Users of a pen plotter change pens by hand, and this screw does the clamping. It runs in an M4 thread through a steel arm 4 mm thick and presses on the side of the barrel. Measured inward from the arm's outer face, the barrel's surface lies 8.7 mm deep for the thickest pen and 14.8 mm for the thinnest. Many barrels are plastic. It must be tightened with two fingers, without a tool, and 1,500 a year are needed.

The thinnest pen sets the length: 14.8 mm from the arm's outer face to the barrel. The shank is 16 long, so the head is still 1.2 mm off the arm when the screw bears.

A thread cannot be cut right up to a shoulder. Under the head there is a relief, 2.9 across and 2 long, which lets the screw go in as far as its head. With the thinnest pen, 3.2 mm of the arm's 4 mm is still on full thread.

The head is 12 across and 4 high, knurled for two fingers, with 0.5 mm chamfers that take off the sharp edges. The tip has the same chamfer, which starts the thread and keeps a sharp rim off plastic barrels.

The screw is turned complete from brass bar and parted off. C360 cuts and knurls cleanly, and nickel plating keeps it bright under fingers.

The part in build123d (millimetres):

```python
"""Thumb screw."""

from build123d import *

KNOB_D, KNOB_H, KNOB_SHANK = 12, 4, 16
KNOB_RELIEF_D, KNOB_RELIEF_W = 2.9, 2  # DIN 76: the screw goes in up to its head, and so clamps pens from 6 across
BELOW, ABOVE = (Align.CENTER, Align.CENTER, Align.MAX), (Align.CENTER, Align.CENTER, Align.MIN)

with BuildPart() as knob:
    Cylinder(KNOB_D / 2, KNOB_H, align=ABOVE)  # knurled
    chamfer(knob.edges().filter_by(GeomType.CIRCLE), 0.5)
    Cylinder(KNOB_RELIEF_D / 2, KNOB_RELIEF_W, align=BELOW)
    with Locations((0, 0, -KNOB_RELIEF_W)):
        Cylinder(4 / 2, KNOB_SHANK - KNOB_RELIEF_W, align=BELOW)  # M4
    chamfer(knob.edges().sort_by(Axis.Z)[0], 0.5)

result = knob.part
```
